A plasma chamber is cooled by water between two upright steel tubes. The water comes in through the roof, and its way out is also in the roof, only 19° further round. Two of these parts, one 14° to each side of the inlet, must send most of the water to the bottom first.

- Inner tube: 304L, 148 mm outside. Outer tube: 160 mm bore, slid on from above after this part is in place.
- Datum: lower end of the tubes. The floor of the water space is at 2 mm, the roof at 247 mm; the roof is lowered on last.
- Water: 20 °C, 3 bar, at least 3 L/min.
- The part cannot be reached once the chamber is closed.
- 40 a year.

Left alone, the water would cross the top from inlet to outlet and leave the lower wall hot. A fence on each side of the inlet makes it go down first.

Each fence is a straight strip, laser-cut from 3 mm 304L and welded to the inner tube, which is the same steel. It can never be replaced, so it has no seal or loose piece.

The gap between the tubes is (160 − 148) / 2 = 6 mm. The strip is 5.7 mm deep, so the outer tube slides past it with 0.3 mm to spare. Some water slips through that slit and over the top, but most still goes down.

It is 222 mm long and starts 22.5 mm above the datum. That leaves a passage 20.5 mm high at the bottom but only 2.5 mm at the top, where the strip has to stay clear of the roof as it comes down.

The model, in CadQuery:

```python
"""Jacket baffle. Two of these lead the feed water to the foot of the jacket.

Its origin is on the inner tube's outside, at the strip's lower end, 22.5 above the datum; x points outward and z up.
WALL_LOW and WALL_TOP are the ends of the tubes, as heights over the machine's floor.
"""

import cadquery as cq

LINER_D = 148
JACKET_BORE = 160
WALL_LOW = 1133
WALL_TOP = 1380

baffle = cq.Workplane("XY").box(
    (JACKET_BORE - LINER_D) / 2 - 0.3,
    3,
    WALL_TOP - WALL_LOW - 25,
    centered=(False, True, False),
)

result = baffle
```
